A laser lens looks down on smoke and spatter, so a thin glass window protects it. The user has to be able to change that window without disturbing the lenses above. Please design what holds it.

The lens barrel has an M60 x 0.75 inside thread at its mouth. The flat ring that retains the lenses sits in the same thread, secured with thread locker. It ends 4.4 above the mouth, and nothing should stick out below. The window is 57 across and 1.5 thick. Over it goes an O-ring, 55 inside with a 1 mm cord, to be squeezed to 0.8 against the lens ring. The lenses pass light over a diameter of 55, which must stay free. The user turns the part with a flat key from below and wipes the glass with alcohol. One per machine, 2,000 machines a year.

The window must come out alone, so it gets a threaded ring of its own, turned from 6061 and anodised black. The thread, bore and window seat are cut in one chucking.

The ring is 4 high and screws up until it meets the lens ring, which leaves it 0.4 inside the mouth. Metal on metal sets the squeeze, whatever the user's force: a 1.7 lip and the 1.5 glass leave 0.8 for the 1 mm O-ring. The glass is thus pressed softly onto the lip. The thread locker keeps the lens ring from turning along when this ring is unscrewed.

The seat is 57.1 wide, so the window drops in. The lip narrows to 55, which keeps the full light path free and still carries 1 mm of the glass's edge all round. Two notches in the lower face, 2 wide and 1 deep, take the key. They leave 0.7 of lip above them, so the key can't touch the glass.

CAD program (FreeCAD, mm):

```python
"""Window ring. Heights count up from its lower face, which lies 0.4 above the barrel's mouth."""

import FreeCAD as App
import Part
from FreeCAD import Vector


class Lens:
    """A spherical lens; a face's radius is positive if it bulges, negative if it is hollow, and 0 if it is flat."""

    def __init__(self, d, thickness, below, above, land):
        self.d = d
        self.thickness = thickness  # on the axis
        self.below = below
        self.above = above
        self.land = land  # how far its seats reach in from the rim


def clear_d(lens):
    return lens.d - 2 * lens.land


LENS_D = 64
RING_THREAD = 60
RING_H = 4
WINDOW_D = 57
WINDOW_LIP = 1.7
LENS_LAND = 1.5
LENS_PLAY = 0.1
RING_CHAMFER = 0.4
KEY_NOTCH = (2, 1)
LOWER_LENS = Lens(58, 6, 105, -175, LENS_LAND)


def round_bar(d, z0, z1):
    """A cylinder on the z axis."""
    return Part.makeCylinder(d / 2, z1 - z0, Vector(0, 0, z0))


ring = round_bar(RING_THREAD, 0, RING_H)
ring = ring.makeChamfer(RING_CHAMFER, [e for e in ring.Edges if isinstance(e.Curve, Part.Circle)])
ring = ring.cut(round_bar(clear_d(LOWER_LENS), 0, RING_H))
ring = ring.cut(round_bar(WINDOW_D + LENS_PLAY, WINDOW_LIP, RING_H))
notch_w, notch_h = KEY_NOTCH
ring = ring.cut(Part.makeBox(LENS_D, notch_w, notch_h, Vector(-LENS_D / 2, -notch_w / 2, 0)))  # notches for the key

result = ring
Part.show(result)
```
